Two of these wheels guide a toothed belt up from a camera track, over a drive pulley and down again. The belt is 15 mm wide and 3.6 mm thick, and runs with its smooth back on the wheel. Its glass cords allow a backward bend round 32 mm or more. The wheels' axes are 43 mm apart, and both belt runs pass between them without touching. The pulley's axis is 31.85 mm from each wheel's, and its 28 mm flanges, 8.5 to 9.5 mm either side of the belt's middle, must clear the wheels. Each wheel turns on two 608 bearings (8 × 22 × 7 mm) on a fixed 8 mm axle, with the bearings' outer faces 9.5 mm either side of the belt's middle. Belt pull loads a wheel with up to 385 N at 170 rpm. The yearly need is 120, for dry, slightly dusty use.

The diameter has a narrow window. The belt asks for at least 32 mm, while two runs of 3.6 mm must fit between wheels on 43 mm centres. At 34 mm the gap is 9 mm and leaves 1.8 mm between the runs; at 36 mm they would touch. The pulley's flanges clear a 34 mm wheel by 31.85 − 14 − 17 = 0.85 mm.

The wheel is turned from 6061 bar, 19 mm wide, so the belt has 1.5 mm to wander on each side before it meets the 0.5 mm edge chamfer. Each face has a 7 mm deep seat of 21.99 mm. This grips the outer ring, which must be tight because the wheel turns round a fixed axle. The 5 mm rib between the seats is open to 19.5 mm, so it touches outer rings only. Each bearing carries about 190 N, a light load for a 608. The second seat is bored with the wheel held in a collet, to run true with the first.

CAD program (build123d, mm):

```python
"""Belt idler."""

from build123d import *

LEAD_IN = 0.5
SEAT_OVER = 0.01  # N7 housings
BEARINGS = {  # bore, inner ring, outside, width
    "608": (8, 12.5, 22, 7), "688": (8, 10.6, 16, 5), "30/8": (8, 12.5, 22, 11),
    "6805": (25, 28.8, 37, 7), "6807": (35, 38.8, 47, 7), "6902": (15, 19.2, 28, 7),
}
IDLER_D = 34
IDLER_W = 19


def outline(*points, mode=Mode.ADD):
    """Sketches a polygon; a third number rounds that corner."""
    face = Face(Wire.make_polygon([p[:2] for p in points]))
    for x, y, radius in (p for p in points if len(p) == 3):
        face = face.fillet_2d(radius, [face.vertices().sort_by_distance((x, y, 0))[0]])
    add(face if face.normal_at().Z > 0 else -face, mode=mode)


def turned(*points, mode=Mode.ADD):
    """Revolves corners (diameter, z) about z; a third number chamfers that corner."""
    plain, rim = [Vector(p[0] / 2, p[1]) for p in points], []
    for k, (point, here) in enumerate(zip(points, plain)):
        near = (plain[k - 1], plain[(k + 1) % len(plain)])
        rim += [here + (n - here).normalized() * point[2] for n in near] if len(point) == 3 else [here]
    with BuildSketch(Plane.XZ) as section:
        outline(*[(p.X, p.Y) for p in rim])
    revolve(section.sketch, Axis.Z, mode=mode)


d = IDLER_D
width = IDLER_W
bearing = "608"
edge = LEAD_IN
tight = SEAT_OVER

_, _, outside, deep = BEARINGS[bearing]
half, hole = width / 2, outside - tight
with BuildPart() as wheel:
    turned((d, half, edge), (d, -half, edge), (hole, -half, LEAD_IN), (hole, deep - half), (outside - 2.5, deep - half),
           (outside - 2.5, half - deep), (hole, half - deep), (hole, half, LEAD_IN))

result = wheel.part
```
